Two of these hold up the height-adjustable bed of a 10 t press, so 4,000 a year. The user pushes each one in from the front by hand and pulls it out again to move the bed.

Each passes through a 24 mm hole in two upright plates. The plates are 6 mm thick and their outer faces are 50 mm either side of the centre. The bed's two beams rest on top of the pin, just outside the uprights, from 51 to 61 mm either side of the centre. Full load is 49 kN a pin, shared by both ends.

It must not slide right through when pushed hard, yet the bed must always land on the pin itself and never on whatever stops it. Expect damp air and greasy hands.

Each end carries 24.5 kN from a beam to an upright, 9 mm apart centre to centre. On a 22 mm pin that bends to 211 MPa. Tempered 42CrMo4 yields at 650 MPa. The pin is turned from bright bar and zinc plated against damp; 22 mm leaves 2 mm of play in the hole for easy fitting.

At 180 mm long it stands 29 mm out of the bed on each side, enough to grip. Both ends have 2 mm chamfers to find the holes.

The stop is a 2 mm wire ring of 21.7 mm bore, in a groove 20 mm from the front end. The groove is cut deep, to 17.6 mm, so the ring hangs down; with the pin pushed right in, that root carries about 230 MPa. On top it lies 0.2 mm below the pin's surface, clear of the bed. Underneath it reaches almost 4 mm past the pin and catches the upright. The front end also has a small centre hole.

The model, in CadQuery:

```python
"""Bed pin."""

import cadquery as cq

BED_PIN_D, BED_PIN_L, BED_PIN_CENTRE = 22, 180, 7
CIRCLIP_AT = 20
CIRCLIP_GROOVE, CIRCLIP_SLOT = 17.6, 2.5  # the ring hangs in it: sunk where the bed bears, and a stop on the upright below

pin = cq.Workplane("XY").circle(BED_PIN_D / 2).extrude(BED_PIN_L).edges("%CIRCLE").chamfer(2)

# round-bottomed groove
groove = (
    cq.Workplane("XZ")
    .pushPoints([(BED_PIN_D / 2, CIRCLIP_AT)])
    .slot2D(BED_PIN_D - CIRCLIP_GROOVE, CIRCLIP_SLOT)
    .revolve(360, (0, 0, 0), (0, 1, 0))
)

centre = (
    cq.Workplane("XZ")
    .polyline([(0, 0), (BED_PIN_CENTRE / 2, 0), (0, BED_PIN_CENTRE / 2)])
    .close()
    .revolve(360, (0, 0, 0), (0, 1, 0))
)

result = pin.cut(groove).cut(centre)
```
